Turning an M12 x 1.75 stainless screw by spanner has to raise and lower a slide that weighs 300 N, over 120 mm. This piece joins the two and also meets the end stops. The slide's flat face lies 13 mm behind the screw's axis and has two M5 threads, 15 mm to each side. An opening in the slide, 42 mm wide, starts 37 mm below those threads. At the bottom of the travel the threads stand 30 mm above the lower stop, an 18 mm collar. At the top they stand 16 mm above the upper stop, a 17 mm washer. The screw is used seldom, unlubricated and in damp air. Two dozen a year are needed.

A stainless screw in a stainless nut can gall, so the nut is phosphor bronze, nickel-plated and milled from the solid. Nickel can gall on stainless too, so the M12 thread is cut after plating and stays bare bronze. Nose and flange are cut from the front in one set-up.

The stops and the travel set the threaded block's height: 134 mm between stop faces less 120 mm of travel leaves 14 mm, or eight turns. The block is 20 mm wide and reaches 11 mm past the axis, which leaves 4 mm beside the thread and 5 mm in front.

The flange rises to 37 mm, so its M5 screws sit above the upper stop. It is 4 mm thick, which leaves 0.5 mm to the washer at the top of the travel. The load acts 13 mm in front of the slide, so 3.9 N m tries to tip the nut about its top edge, 7 mm above the screws: 280 N in each. At the screw holes the flange sees 44 MPa.

CAD program (FreeCAD, mm):

```python
"""Lift nut. The origin is on the screw's axis at the block's underside, 30 mm below the slide's threads; +y points to the slide."""

import FreeCAD as App
import Part
from FreeCAD import Vector

CLEAR = {3: 3.4, 4: 4.5, 5: 5.5, 6: 6.6, 8: 9, 10: 11}  # ISO 273 medium
SIDES = (-1, 1)
PLATE_Y = -75
SLIDER_T = 8
RAIL_FOOT = 5
SLIDER_Y = PLATE_Y - RAIL_FOOT
LIFT_D = 12
LIFT_Y = -101
BLOCK_H = 14
BLOCK_NOSE = 11
NUT_Z, NUT_W, NUT_FLANGE, NUT_SCREWS = 367, 20, (44, 4, 37), (15, 397)

NUT_BACK = SLIDER_Y - SLIDER_T - LIFT_Y

width, thickness, height = NUT_FLANGE
front = NUT_BACK - thickness

flange = Part.makeBox(width, thickness, height, Vector(-width / 2, front, 0))
corners = [e for e in flange.Edges if abs(e.Length - thickness) < 1e-6]
flange = flange.makeFillet(2, corners)

block = Part.makeBox(NUT_W, NUT_BACK + BLOCK_NOSE, BLOCK_H, Vector(-NUT_W / 2, -BLOCK_NOSE, 0))
part = flange.fuse(block).removeSplitter()

holes = [Part.makeCylinder(LIFT_D / 2, BLOCK_H + 2, Vector(0, 0, -1))]
for s in SIDES:
    base = Vector(s * NUT_SCREWS[0], front - 1, NUT_SCREWS[1] - NUT_Z)
    holes.append(Part.makeCylinder(CLEAR[5] / 2, thickness + 2, base, Vector(0, 1, 0)))

result = part.cut(holes).removeSplitter()
Part.show(result)
```
